We need the short rail that closes each end of a shelf on an equipment cart. It joins two upright round posts, 32 mm in diameter, with centres 474 mm apart. Take the midpoint between the posts, at the shelf's surface, as datum.

The shelf is 1 mm sheet with a folded-down lip. Three level M5 screws clamp that lip to the rail, at -190, 0 and +190 mm and 10 mm below the surface. Each runs in a spacer sleeve 8 mm in outside diameter. The rail should also keep things from sliding off the shelf.

On the top shelf a push handle of 25 mm tube is welded to the rail's outer face, 165 mm each side of the middle. Someone may lean on its grip, 105 mm out, with 250 N. Indoor use. One design serves all shelves: 30 a year.

The hard load is twist. 250 N at 115 mm from the rail's centre is 29 N m, half to each post. A closed section takes that lightly, so I use rectangular steel tube, 20 × 30 mm with a 1.2 mm wall: 14,400 / (2 × 541 × 1.2) ≈ 11 MPa in shear. An open angle of the same wall would twist far more.

The tube stands upright, with its screw holes at half height. That puts its top 5 mm above the shelf, which makes the rim.

Each end is sawn, then coped to the post's 16 mm radius in a jig, so that the weld follows a close joint. The three cross holes are 8.2 mm, to pass the sleeves; a plain tube would leave the shelf's screws no way through. Before welding, drill them through both 30 mm faces at half height, at -190, 0 and +190 mm. The outer two lie between handle and post, where they raise the 11 MPa about fourfold at their edges, to some 44 MPa: still low for steel. The sleeves carry the screws' clamping force; without them the M5 screws would pull the thin walls in. Powder coat follows welding, with the cross holes plugged: a coat 0.1 mm thick would close them to 8.0 mm, and the sleeves would jam.

The part in FreeCAD (millimetres):

```python
"""End edge tube. The origin is the tube's centre, 10 mm below the shelf's surface; x runs from post to post, z up."""

import FreeCAD as App
import Part
from FreeCAD import Vector

POST_Y = 237
POST_D = 32
EDGE_W = 20
EDGE_H = 30
EDGE_R = 3
TUBE_WALL = 1.2
SLEEVE_D = 8
SHELF_BOLTS = (-190, 0, 190)


def rounded_bar(length, w, h, radius):
    bar = Part.makeBox(length, w, h, Vector(-length / 2, -w / 2, -h / 2))
    return bar.makeFillet(radius, [e for e in bar.Edges if e.BoundBox.XLength > length / 2])


def box_section(length, w, h, wall, radius):
    outer = rounded_bar(length, w, h, radius)
    inner = rounded_bar(length, w - 2 * wall, h - 2 * wall, radius - wall)
    return outer.cut(inner)


half = POST_Y

tube = box_section(2 * (half - 13), EDGE_W, EDGE_H, TUBE_WALL, EDGE_R)

post = Part.makeCylinder(POST_D / 2, 2 * EDGE_H, Vector(half, 0, -EDGE_H))
cutters = [post, post.rotated(Vector(0, 0, 0), Vector(0, 0, 1), 180)]

# Cross holes for the shelf screws' sleeves, through both upright faces
for x in SHELF_BOLTS:
    cutters.append(Part.makeCylinder((SLEEVE_D + 0.2) / 2, EDGE_W, Vector(x, EDGE_W / 2, 0), Vector(0, -1, 0)))

result = tube.cut(cutters).removeSplitter()
Part.show(result)
```
